- This ring closes the top of a jack's oil tank and holds the ram's bearing nut sideways.
- Heights are from its foot, on the ram's axis.
- Foot: joins a steel tube, 57 mm outside and 52 mm inside.
- Nut: phosphor bronze. A head of 39.9 mm diameter starts at height 10 and passes out of the top. Its O-ring groove lies from 12 to 14.65. It goes in from above.
- The nut's hook-spanner hole begins at height 24 and must stay reachable.
- A 39 mm cylinder passes through at assembly and ends at height 10.
- Side force from the nut: up to about 40 kN, estimated. The tank is not under pressure.
- Grit and oil outside. 3,000 a year.

The ring has to narrow from a 57 mm tube to a 40 mm neck and pass a large side force on the way. I turn it from thick S355 tube, which welds to the shell.

The neck runs from height 9 to 22, just below the spanner hole. After the O-ring groove and the lead-in, about 7 mm of it bears on the nut: 40 kN / (40 × 7 mm) = 143 MPa, well under the ring's 355 MPa yield. The bronze nut is the softer side: cast phosphor bronze yields at only 130 to 170 MPa, so the nut must be turned from hard-drawn CuSn8 bar, which yields at about 250 MPa.

Inside, a cone joins the 52 mm foot to the neck. Outside, the wall slopes at 35 degrees to the axis from a 22 mm radius, so the outside has no sharp corner where the force turns down into the shell.

A 15 degree lead-in at the top lets the O-ring enter uncut. The neck is bored to size after welding, because weld shrinkage would pull it out of line with the cylinder.

The part in CadQuery (millimetres):

```python
"""Shoulder. It holds the ram's bearing nut against side force."""

import cadquery as cq
from math import cos, radians, sin, tan

SHELL_D = 57
SHELL_T = 2.5
SHOULDER_H = 22
SHOULDER_ANGLE = 35
SHOULDER_R = 22
NECK_D = 40
SHOULDER_LAND = 1
SHOULDER_KNEE = SHOULDER_H - ((SHELL_D - NECK_D) / 2 - SHOULDER_LAND) / tan(radians(SHOULDER_ANGLE))
SHOULDER_SKIRT, SHOULDER_NECK = 2, 9  # between these heights its inside is a cone
LEAD, LEAD_ANGLE = 0.5, 15  # lead-in for a seal: a side, degrees
LEAD_SLOPE = tan(radians(LEAD_ANGLE))

neck, inner, outer = NECK_D / 2, SHELL_D / 2 - SHELL_T, SHELL_D / 2
slant = radians(SHOULDER_ANGLE)
setback = SHOULDER_R * tan(slant / 2)  # from the knee to each end of its arc

result = (
    cq.Workplane("XZ")
    .moveTo(inner, 0)
    .lineTo(outer, 0)
    .lineTo(outer, SHOULDER_KNEE - setback)
    .tangentArcPoint((outer - setback * sin(slant), SHOULDER_KNEE + setback * cos(slant)), relative=False)
    .lineTo(neck + SHOULDER_LAND, SHOULDER_H)
    .lineTo(neck + LEAD, SHOULDER_H)
    .lineTo(neck, SHOULDER_H - LEAD / LEAD_SLOPE)
    .lineTo(neck, SHOULDER_NECK)
    .lineTo(inner, SHOULDER_SKIRT)
    .close()
    .revolve(360, (0, 0, 0), (0, 1, 0))
)
```
